Design the crank that brings a wafer up to its contacts in a hand prober. It must repeat the same top height and drop the wafer at least 3 mm.

- Bearing: a level 12 mm bore through an upright 18 mm thick. Distances below are from the upright's front face.
- Output: a 3 mm pin, pressed in, works in a slotted plate whose face is 28 mm behind. The parts lifted weigh about 0.7 kg.
- Hand lever: M6 stud with an 8 mm foot, 15 mm in front. At contact it leans 40° left of upright, and it swings 100° further left.
- Stop: a shoulder screw 10 mm to the right of the axis, with a 4 x 6 mm shoulder and a 7 mm head.
- Detent: a 4.5 mm spring ball presses from above, 9 mm behind. It must click at contact, about 0.4 mm lower, and fully down.
- A careless push of 50 N may come on the lever's end, 33 mm from the axis.
- 40 a year.

Height must not depend on where the hand stops, so contact is at the crank's dead centre. The pin hole is 3 mm off the axis. A 2° error there costs 3 x (1 - cos 2°) = 0.002 mm, and the full 100° gives 3 x (1 - cos 100°) = 3.5 mm of drop.

The crank is turned from 303 stainless steel, which needs no coating on the running fit. The journal is 11.96 mm across in the 12 mm bore. Three drilled dimples, at 0, 30 and 100°, take the detent ball; 30° is 0.4 mm below contact.

A 28 mm flange carries a curved slot round the shoulder screw. Its ends limit the swing, and the screw's head keeps the crank in. The flange is 5.9 mm thick, so it turns freely under the head. A 50 N push puts 50 x 33 / 10 = 165 N on the stop, about 7 MPa on the slot's end.

A flat 4.4 mm from the axis is 8.2 mm wide and seats the lever's foot.

The part in OpenSCAD (millimetres):

```openscad
// Lift crank. z runs forward along its axis, and the upright's front face is at z = 65.
// It is drawn with the hand lever along +y; at contact it stands turned 40° to the left.

$fn = 96;

eps = 0.01;
PRESS = 0.02;  // a dowel's hole is reamed so much under size
UPRIGHT_Y = [-65, -47];
CRANK_D = 12;
CRANK_PLAY = 0.04;
CRANK_E = 3;
CRANK_END = 38;
CRANK_STOP = 10;
LEVER_Y = 80;
LEVER_SEAT = 4.4;
LEVER_LEAN = 40;
DETENTS = [0, 30, 100];
DIMPLE_D = 3.2;
DIMPLE_DEEP = 0.96;
DETENT_Y = 56;
CRANK_R = (CRANK_D - CRANK_PLAY) / 2;
CRANK_SWING = DETENTS[2];
CRANK_PIN_ANGLE = 90 - LEVER_LEAN;

d = 2 * CRANK_R;
face = 0.05 - UPRIGHT_Y[0];

function polar(r, angle) = [r * cos(angle), r * sin(angle)];

// A place at radius r, turned az about z from +x and raised el from the xy plane, with z pointing outward.
module on_ball(az, el, r) {
    rotate([0, 0, az]) rotate([0, 90 - el, 0]) translate([0, 0, r]) children();
}

// A hole from z0 to z1.
module hole(d, z0, z1) {
    translate([0, 0, z0]) cylinder(d = d, h = z1 - z0);
}

// A box between limits.
module block(x, y, z) {
    translate([x[0], y[0], z[0]]) cube([x[1] - x[0], y[1] - y[0], z[1] - z[0]]);
}

// A piece revolved about z from [diameter, z] points.
module turned(outline) {
    rotate_extrude() polygon([for (p = outline) [p[0] / 2, p[1]]]);
}

// A slot of width w with round ends, along an arc about the origin.
module slot_arc(r, start, swing, w) {
    n = 48;
    end = start + swing;
    polygon(concat(
        [for (i = [0 : n]) polar(r + w / 2, start + swing * i / n)],
        [for (i = [1 : n - 1]) polar(r, end) + polar(w / 2, end + 180 * i / n)],
        [for (i = [0 : n]) polar(r - w / 2, end - swing * i / n)],
        [for (i = [1 : n - 1]) polar(r, start) + polar(w / 2, start + 180 + 180 * i / n)]
    ));
}

module crank() {
    difference() {
        turned([
            [0, CRANK_END], [d - 0.6, CRANK_END], [d, CRANK_END + 0.3], [d, face],
            [28, face], [28, face + 5.9], [12, face + 5.9],
            [12, LEVER_Y + 5.5], [11, LEVER_Y + 6], [0, LEVER_Y + 6]
        ]);

        // the stop screw ends the swing here, and its head keeps the crank in
        translate([0, 0, face - eps])
            linear_extrude(height = 6 + eps)
                slot_arc(CRANK_STOP, -LEVER_LEAN - CRANK_SWING, CRANK_SWING, 4.1);

        for (turn = DETENTS)
            translate([0, 0, DETENT_Y])
                on_ball(CRANK_PIN_ANGLE - turn, 0, CRANK_R - DIMPLE_DEEP)
                    cylinder(r1 = 0, r2 = DIMPLE_D, h = 2 * DIMPLE_DEEP);

        block([-6 - eps, 6 + eps], [LEVER_SEAT, 6 + eps], [LEVER_Y - 4.5, LEVER_Y + 6 + eps]);

        translate([0, 0, LEVER_Y]) rotate([90, 0, 0]) hole(6, -6 - eps, 6 + eps);

        translate(polar(CRANK_E, CRANK_PIN_ANGLE)) hole(3 - PRESS, 0, CRANK_END + 7.5);
    }
}

crank();
```
